The ears of a small companion robot are round lights, and the middle of each has to be closed. It also hides a screw that holds the head together.

- The ear is a flat face. A ring-shaped light stands on it, with a bore of 41 mm and its top 4 mm above the face.
- The screw lies 14.4 mm from the ear's centre, in a 6.2 mm counterbore, with its head 0.6 mm below the face.
- The piece must come off for service without marking the light, and go back on.
- Fingers touch it; there is no other load.
- Two per robot, 200 a year, left and right alike.

The screw's head lies below the face, so the underside can be a plain flat that covers it. The counterbore reaches 17.5 mm from the centre and the cap 20.35, which leaves nearly 3 mm of rim to close on.

I make it 40.7 across, 0.15 mm clear of the light all round. Its edge stands 3 mm high, 1 mm below the top of the light, so a strip of the ring's inner wall shows too. From there a shallow dome rises to 5.6 mm in the middle.

It is a solid disc in sintered and painted PA12. Clips would need undercuts and could break. Three small dabs of silicone hold a piece this light. But the cap is too stiff to peel, its edge lies 1 mm down inside the ring, and a blade in the 0.15 mm gap would scrape the ring's wall. So it has a 2.5 mm hole through the middle. A flat-ended M3 x 12 screw, driven into the hole, cuts its own thread in the nylon, presses on the ear's face and lifts the cap straight out, by up to 6.4 mm. That brings its underside 2.4 mm above the light, where fingers can take it. The dabs sit evenly round the hole, 6 mm from the centre, so that the cap doesn't tilt against the light as it rises. There they stay clear of the hole, and of the counterbore, which begins 11.3 mm out. Being round, it fits either ear in any position.

CAD program (CadQuery, mm):

```python
"""Ear cap. Three dabs of silicone hold it; it is jacked off to reach the screw that closes the head."""

import math

import cadquery as cq

PRINT_PLAY = 0.15
EAR_RING = (51, 41)
EAR_RISE = 4
JACK_HOLE = 2.5  # an M3 screw cuts its own thread in it, and lifts the cap off the ear

r = EAR_RING[1] / 2 - PRINT_PLAY
top = EAR_RISE + 1.6
edge = EAR_RISE - 1
dome = (r**2 + (top - edge) ** 2) / (2 * (top - edge))  # radius of the domed face
half = math.asin(r / dome) / 2

result = (
    cq.Workplane("XZ")
    .moveTo(0, 0)
    .lineTo(r, 0)
    .lineTo(r, edge)
    .threePointArc((dome * math.sin(half), top - dome * (1 - math.cos(half))), (0, top))
    .close()
    .revolve(360, (0, 0), (0, 1))
    .faces("<Z")
    .workplane(origin=(0, 0, 0))
    .hole(JACK_HOLE)
)
```
